Design the housing that links a robot arm's upright base joint to its level shoulder joint. The axes cross at the origin: base along z, shoulder along −y.

- Base drive, inserted from z = −87: flange 92.97 mm, seated at −65; body 78 mm, with an O-ring at −60; electronics up to 29. Twelve M3 screws on an 86.5 mm circle, at 22.5° pitch without 0°, 90°, 180° and 270°, reach 6 mm past the seat. A 3 mm dowel stands at x −42.4, y 8.4.
- Shoulder flange: 85.91 mm, y −63.5 to −51. Twelve radial M4 threads at −57.7, from 15° every 30°. A 4 mm dowel at x 39, z 0 reaches −48. O-ring up to 69.5 mm diameter; rubber band on 93 mm.
- Cover: beyond z 3 and y −41, corner radius 4. M3 screws along z at (0, 44.2) and (±31, −31.5) reach z −5.8.
- Neighbouring barrels: 98 mm.
- 180 N m bending; splash; 500 yearly.

Two equal 98 mm barrels meet in a mitre, which keeps the outside flush with both neighbours. The shape is hollow and bent, so it is sand cast in A356 on one core, with 3.5 mm walls. The cover's opening supports that core and later gives access to the electronics.

Apart from two small zero marks, only the interfaces are machined. The drive's step is cast with 2 mm of stock, then bored to 93 mm for the flange and 78.2 mm for the body. The narrower bore runs 10.5 mm past the seat, so it covers the O-ring.

At the other end, a collar of 93 by 86 mm slips over the shoulder flange, and countersunk holes let the band cover its screws. The dowel's hole lies outside the O-ring, so it is blind and has a boss behind it.

Three lugs take the cover's screws. They are milled to a 79 mm bore, clear of the drive.

The model, in FreeCAD:

```python
"""Shoulder."""

import math
import FreeCAD as App
import Part
from FreeCAD import Vector

PITCH = {2: 0.4, 2.5: 0.45, 3: 0.5, 4: 0.7, 5: 0.8, 6: 1}
CLEAR = {2: 2.4, 2.5: 2.9, 3: 3.4, 4: 4.5, 5: 5.5, 6: 6.6}
SUNK_HEAD, SUNK_BY = 2.24, 0.25  # countersunk head over thread; its depth under a round face
LEAD, SMALL_LEAD = 0.5, 0.3  # lead-in chamfers
SLIP = 0.03
DOWEL_TIGHT = 0.02

X, Y, Z = Vector(1, 0, 0), Vector(0, 1, 0), Vector(0, 0, 1)


class LARGE:
    """J1, J2 and J3"""
    barrel, band = 98, 12
    collar, pilot, shoulder_bore = 93, 86, 63  # the driven link's end
    collar_screw, collar_screws, collar_screw_z = (4, 10), 12, 6.3
    flange_dowel, flange_dowel_r = (4, 10), 39
    mouth, body = 93, 78  # the carrier's flange and body
    mount_screw, mount_places, mount_r, mount_dowel = (3, 25), 16, 43.25, (3, 8)
    main = (50, 80, 13)  # crossed roller bearing in an H7 seat


CAP_RIM = -3
MAIN_FRONT = -6
RUN_GAP, SHOULDER, SEAT_RING = 0.5, 5, 10.5  # turning gap, link shoulder, housing seat
DOWEL_DEPTH = 4
DOWEL_BOSS = 2
SEAT_PLAY = 0.2
TIES = 4


def circle(r, count, start=0):
    return [(r * math.cos(a), r * math.sin(a)) for a in (math.radians(start + 360 * k / count) for k in range(count))]


# stations along the cartridge, from the mouth inward
j = LARGE
j.face = j.band + 1
j.main_back = MAIN_FRONT - j.main[2]
j.seat = j.main_back - 3
j.mount_tap = j.mount_screw[1] - CAP_RIM + j.seat + 0.7
j.mount_at = [p for k, p in enumerate(circle(j.mount_r, j.mount_places)) if k % (j.mount_places // TIES)]
j.dowel_at = circle(j.mount_r, 1, 180 / j.mount_places)
j.collar_angles = [360 * (k + 0.5) / j.collar_screws for k in range(j.collar_screws)]
WALL = 3.5
STOCK = 2
LUG_RUN = 24
SEAM_CORNER = 4
MARK_D = 4
SCALLOP_D = 12
SCALLOP_DEPTH = 0.5
SCALLOP_Z = -10.5


class SHOULDER_SIZES:
    """Mitred housing: the drive's barrel runs down -z, the stub along -y"""
    joint, down, stub, outer, inner = LARGE, 87, 52, 24, 2.5
    seat, end = 3, 41  # the cover's seam
    screw, screw_floor, lug_r, lug_depth, lug_bore = (3, 40), 34.2, 5, 13, 79
    screws = [(0, 44.2), (31, -31.5), (-31, -31.5)]
    mark, mark_depth = App.Placement(Vector(0, -joint.barrel / 2, -joint.barrel / 2 - MARK_D), App.Rotation(X, 90)), 0.3  # zero mark, in the crease under the stub


def chamfered(points):
    """A profile of (r, z); a third value chamfers that corner."""
    out = []
    for k, (r, z, *size) in enumerate(points):
        for other in (points[k - 1], points[(k + 1) % len(points)]) if size else [None]:
            share = size[0] / math.dist((r, z), other[:2]) if other else 0
            out.append((r + share * (other[0] - r), z + share * (other[1] - z)) if other else (r, z))
    return out


def turned(points):
    profile = [Vector(r, 0, z) for r, z in chamfered(points)]
    return Part.Face(Part.makePolygon(profile + profile[:1])).revolve(Vector(0, 0, 0), Z, 360)


def placed(shape, place):
    return shape.transformed(place.toMatrix())


def on(points, z, flip=False):
    """Places on the plane z that look up, or down if flipped."""
    return [App.Placement(Vector(x, y, z), App.Rotation(X, 180 if flip else 0)) for x, y in points]


def around(r, z, angles):
    """Places on a cylinder that look outward."""
    return [App.Placement(Vector(0, 0, 0), App.Rotation(Z, a)) * App.Placement(Vector(r, 0, z), App.Rotation(Y, 90)) for a in angles]


def drilled(part, places, d, depth):
    hole = Part.makeCylinder(d / 2, depth, Vector(0, 0, -depth))
    return part.cut([placed(hole, place) for place in places])


def spotted(part, places, d, depth):
    """A shallow hole that ends in the drill's point."""
    hole = turned([(0, 0.1), (d / 2, 0.1), (d / 2, -depth), (0, -depth - 0.3 * d)])
    return part.cut([placed(hole, place) for place in places])


def tapped(part, places, d, depth):
    """A thread, with the tap drill three pitches deeper."""
    core, deeper = d - PITCH[d], depth + 3 * PITCH[d]
    hole = turned([(0, 0), (d / 2, 0), (d / 2, -depth), (core / 2, -depth), (core / 2, -deeper), (0, -deeper)])
    return part.cut([placed(hole, place) for place in places])


def countersunk(part, places, d, depth):
    top = SUNK_HEAD * d / 2 + SUNK_BY
    hole = turned([(0, 0.1), (top + 0.1, 0.1), (CLEAR[d] / 2, CLEAR[d] / 2 - top), (CLEAR[d] / 2, -depth), (0, -depth)])
    return part.cut([placed(hole, place) for place in places])


def collar_profile(j):
    """The end of a driven link that slips over an output flange, from the outside round to the shoulder's bore."""
    return [(j.collar / 2, j.band), (j.collar / 2, RUN_GAP, SMALL_LEAD), (j.pilot / 2, RUN_GAP, LEAD), (j.pilot / 2, j.face), (j.shoulder_bore / 2, j.face)]


def collar_holes(part, j, place):
    part = countersunk(part, [place * p for p in around(j.collar / 2, j.collar_screw_z, j.collar_angles)], j.collar_screw[0], (j.collar - j.pilot) / 2 + 1)
    return drilled(part, [place * p for p in on([(j.flange_dowel_r, 0)], j.face, True)], j.flange_dowel[0] + SLIP, DOWEL_DEPTH)


def collar(part, j, place):
    ring = turned([*collar_profile(j), (j.shoulder_bore / 2, j.face + SHOULDER), (j.barrel / 2 - 1, j.face + SHOULDER), (j.barrel / 2 - 1, j.band)])
    part = part.fuse(placed(ring, place)).removeSplitter()
    return collar_holes(part, j, place)


def seat_ring(j, place):
    """The cast step in a barrel that a cartridge is screwed to."""
    ring = turned([(j.barrel / 2 - 1, 0), (j.mouth / 2 - STOCK, 0), (j.mouth / 2 - STOCK, j.seat + STOCK), (j.body / 2 - STOCK, j.seat + STOCK),
                   (j.body / 2 - STOCK, j.seat - SEAT_RING), (j.barrel / 2 - 1, j.seat - SEAT_RING)])
    return placed(ring, place)


def scallop():
    """The zero mark at a barrel's mouth, as a ball mill leaves it."""
    r = SCALLOP_D / 2
    low, side = Vector(0, 0, -r), Vector(r, 0, 0)
    ball = Part.Arc(low, Vector(r * math.sqrt(0.5), 0, -r * math.sqrt(0.5)), side).toShape()
    rest = Part.makePolygon([side, Vector(r, 0, 1 - SCALLOP_Z), Vector(0, 0, 1 - SCALLOP_Z), low])
    return Part.Face(Part.Wire([ball] + rest.Edges)).revolve(Vector(0, 0, 0), Z, 360)


def scallop_place(j, place):
    return place * App.Placement(Vector(0, (j.barrel + SCALLOP_D) / 2 - SCALLOP_DEPTH, SCALLOP_Z), App.Rotation())


def cartridge_seat(part, j, place):
    bore, low = (j.body + SEAT_PLAY) / 2, j.seat - SEAT_RING - 1
    room = turned([(0, 0), (j.mouth / 2 + LEAD, 0), (j.mouth / 2, -LEAD), (j.mouth / 2, j.seat), (bore, j.seat, LEAD), (bore, low), (0, low)])
    part = part.cut(placed(room, place))
    part = tapped(part, [place * p for p in on(j.mount_at, j.seat)], j.mount_screw[0], j.mount_tap)
    part = drilled(part, [place * p for p in on(j.dowel_at, j.seat)], j.mount_dowel[0] - DOWEL_TIGHT, SEAT_RING)
    return part.cut(placed(scallop(), scallop_place(j, place)))


def lugs(places, low, high):
    """Screw lugs (x, y, angle, radius) that run at that angle into the wall."""
    out = []
    for x, y, angle, r in places:
        slot = Part.Wire([
            Part.LineSegment(Vector(0, -r, 0), Vector(LUG_RUN, -r, 0)).toShape(),
            Part.Arc(Vector(LUG_RUN, -r, 0), Vector(LUG_RUN + r, 0, 0), Vector(LUG_RUN, r, 0)).toShape(),
            Part.LineSegment(Vector(LUG_RUN, r, 0), Vector(0, r, 0)).toShape(),
            Part.Arc(Vector(0, r, 0), Vector(-r, 0, 0), Vector(0, -r, 0)).toShape(),
        ])
        lug = Part.Face(slot).extrude(Vector(0, 0, high - low))
        out.append(placed(lug, App.Placement(Vector(x, y, low), App.Rotation(Z, angle))))
    return out


def dowel_boss(j, place):
    """Closes the dowel's hole, which lies outside the flange's O-ring."""
    boss = lugs([(j.flange_dowel_r, 0, 0, j.flange_dowel[0] + 1)], j.face, j.face + SHOULDER + DOWEL_BOSS)[0]
    return placed(boss, place)


def mitre(radius, down, out, outer, inner):
    """Two equal barrels that meet in a mitre, rounded by outer at its tip and by inner in its crease."""
    mean, lean, weight = (outer + inner) / 2, (outer - inner) / 2 / radius, math.sqrt(0.5)
    square = [(0, 1), (1, 1), (1, 0), (1, -1), (0, -1), (-1, -1), (-1, 0), (-1, 1), (0, 1)]
    bends = [[(x, s, s - mean - lean * s), (x, s, s), (x, s - mean - lean * s, s)] for x, s in ((a * radius, b * radius) for a, b in square)]
    weights = [[1, weight, 1], [weight, 0.5, weight], [1, weight, 1]]
    faces = []
    for k in (0, 2, 4, 6):
        surface = Part.BezierSurface()
        surface.increase(2, 2)
        for u in range(3):
            for v in range(3):
                surface.setPole(u + 1, v + 1, Vector(*bends[k + u][v]), weights[u][v])
        faces.append(surface.toShape())
    size = 4 * radius
    for way, length, normal in ((Z, down, Vector(0, lean - 1, 1)), (Y, out, Vector(0, 1, lean - 1))):
        barrel = Part.makeCylinder(radius, length + radius + 1, way * -length, way)
        beyond = Part.makeBox(size, size, size, Vector(-size / 2, -size / 2, 0))
        barrel = barrel.cut(placed(beyond, App.Placement(way * -mean, App.Rotation(Z, normal))))
        faces += [f for f in barrel.Faces if not isinstance(f.Surface, Part.Plane) or abs(f.normalAt(0, 0).dot(way)) > 0.999]
    skin = Part.makeCompound(faces)
    skin.sewShape()
    return Part.makeSolid(skin)


def mitre_skin(m):
    return mitre(m.joint.barrel / 2, m.down, m.stub, m.outer, m.inner)


def mitre_room(m, wall):
    return mitre(m.joint.barrel / 2 - wall, m.down + 1, m.stub + 10, m.outer - wall, m.inner + wall)


def mitre_drive(m):
    return App.Placement(Vector(0, 0, -m.down), App.Rotation(Y, 180))


def mitre_collar(m):
    return App.Placement(Vector(0, -m.stub - m.joint.band, 0), App.Rotation(X, -90))


def mitre_lugs(m, low, high):
    return lugs([(x, y, angle, m.lug_r) for (x, y), angle in zip(m.screws, (90, 0, 180))], low, high)


def cover_space(m):
    """What lies beyond the housing's seam."""
    size = m.joint.barrel
    space = Part.makeBox(2 * size, 2 * size, size, Vector(-size, -m.end, m.seat))
    corner = [e for e in space.Edges if abs(e.CenterOfMass.y + m.end) < 1e-6 and abs(e.CenterOfMass.z - m.seat) < 1e-6]
    return space.makeFillet(SEAM_CORNER, corner)


def mitre_core(m):
    return mitre_room(m, WALL).cut([*mitre_lugs(m, m.seat - m.lug_depth, m.seat + STOCK + 1), seat_ring(m.joint, mitre_drive(m)), dowel_boss(m.joint, mitre_collar(m))])


m = SHOULDER_SIZES

j = m.joint
housing = mitre_skin(m).cut([mitre_core(m), cover_space(m)])
housing = collar(housing, j, mitre_collar(m))
housing = cartridge_seat(housing, j, mitre_drive(m))
housing = drilled(housing, on([(0, 0)], m.seat), m.lug_bore, m.lug_depth + 1)  # the lugs are milled clear of the cartridge
housing = tapped(housing, on(m.screws, m.seat), m.screw[0], m.screw[1] - m.screw_floor + m.seat + 1)
housing = spotted(housing, [m.mark], MARK_D, m.mark_depth)

result = housing.removeSplitter()
Part.show(result)
```
